This cap sits on a die spring and passes its force to a rocking beam. The spring is 32 outside, 16 inside and 51 long when free, at 272 N/mm, and stands on a plate. A sleeve 15 in diameter and 50 long stands inside it, with a 24 mm washer clamped on top; the washer holds the cap down when the beam lifts off. The preload should be about 1.9 kN. The beam, 20 thick, bears on the cap on both sides of a notch 28 wide, centred on the sleeve. It tilts the cap by up to 2.9 degrees and presses it down 6 mm. 600 a year, near the floor.

The cap's thickness sets the preload. At 6 mm under a 50 mm sleeve the spring is held at 44, so it pushes with 7 x 272 = 1.9 kN.

It must also bridge the notch. Pressed down 6.2 mm more, the spring gives 3.6 kN. Bending across the hole then reaches about 110 MPa in 6 mm S235; a 4 mm cap under the same force would pass the yield of 235.

The diameter of 44 gives the beam 8 mm to stand on at each side of the notch. The hole is 15.8: tilted by 2.9 degrees, a 6 mm plate needs 15.3 to pass the sleeve, so it can't jam.

That leaves a plain disc with one hole. It is laser-cut, tumbled and zinc plated.

The model, in FreeCAD:

```python
"""Spring cap. The beam bears on it at both sides of the sleeve, on which it tilts with the beam."""

import FreeCAD as App
import Part
from FreeCAD import Vector

LASER_PLAY = 0.4
SPRING_CAP = (44, 6)
SPRING_SLEEVE = (15, 50)

disc = Part.makeCylinder(SPRING_CAP[0] / 2, SPRING_CAP[1])
hole = Part.makeCylinder(SPRING_SLEEVE[0] / 2 + LASER_PLAY, SPRING_CAP[1] + 2, Vector(0, 0, -1))

result = disc.cut(hole)
Part.show(result)
```
